Guide for the free end of a plastic cable sleeve inside a hollow-shaft motor, 300 a year.

- The sleeve, acetal and Ø10.9 outside, is fixed at its far end only. It passes through the motor's shaft, which has a 12 mm bore and spins at up to 2,900 rpm. The two must never touch.
- The motor's rear cover has a seat Ø17 H7, 6 mm deep, on the shaft's axis. The shaft ends 8 mm in from the cover's rear face.
- The sleeve turns slowly in the guide, at most 172°/s and 185° each way, and its end stands 2.5 mm out of the cover.
- The guide is fitted from the rear. The sleeve comes later from the front, through the shaft, and has to find its way in unseen.
- No lubricant.

Centred, the sleeve has (12 − 10.9) / 2 = 0.55 mm to the spinning shaft. The guide must hold it closer than that, so its bore is 11.2 mm: 0.15 mm of play a side, a little less once the bush is pressed in.

The sleeve rubs at only 3.0 rad/s × 5.45 mm = 16 mm/s. A dry plastic bush takes that easily, and a ball bearing wouldn't fit between 11 and 17 mm so simply. The bush must not be acetal, though: the sleeve is, and acetal wears fast and squeaks when it runs dry on itself. It is turned from PET rod, to the same sizes.

Its outside is 17.08 mm, so it grips the Ø17 seat without glue or screws. The length of 6 mm fills the seat and stays 2 mm short of the shaft.

A 0.8 mm chamfer on the inner mouth catches the sleeve's tip even when it lies against the shaft's bore. A 0.5 mm chamfer outside starts the bush in its seat.

The model, in FreeCAD:

```python
"""J4 sleeve bush. Keeps the cable sleeve of joint J4 off the spinning shaft. z = 0 is its outer end, flush with the cover's rear face, and z runs in toward the shaft.
It goes in after the reducer's wave generator has been pressed onto the shaft's front end; the motor's cable plugs then lap over its edge."""

import FreeCAD as App
import Part
from FreeCAD import Vector

ORIGIN = Vector(0, 0, 0)
LEAD_IN = 0.5
J4_SLEEVE = (11, 9, 92)
BUSH_D, BUSH_L, BUSH_GRIP, BUSH_BORE = 17, 6, 0.08, J4_SLEEVE[0] + 0.2  # guides the free end of the J4 sleeve


def turned(profile):
    """A solid of revolution about z, from corners (diameter, z) or (diameter, z, chamfer)."""
    points = chamfered(profile)
    return Part.Face(Part.makePolygon(points + points[:1])).revolve(ORIGIN, Vector(0, 0, 1), 360)


def chamfered(profile):
    points = []
    for before, (d, z, *cut), after in zip(profile[-1:] + profile, profile, profile[1:] + profile[:1]):
        ways = [Vector((p[0] - d) / 2, 0, p[1] - z).normalize() * cut[0] for p in (before, after)] if cut else [ORIGIN]
        points += [Vector(d / 2, 0, z) + way for way in ways]
    return points


BUSH_PROFILE = [(BUSH_BORE, 0, LEAD_IN), (BUSH_D + BUSH_GRIP, 0, 0.3), (BUSH_D + BUSH_GRIP, BUSH_L, LEAD_IN), (BUSH_BORE, BUSH_L, 0.8)]

bush = turned(BUSH_PROFILE)

result = bush
Part.show(result)
```
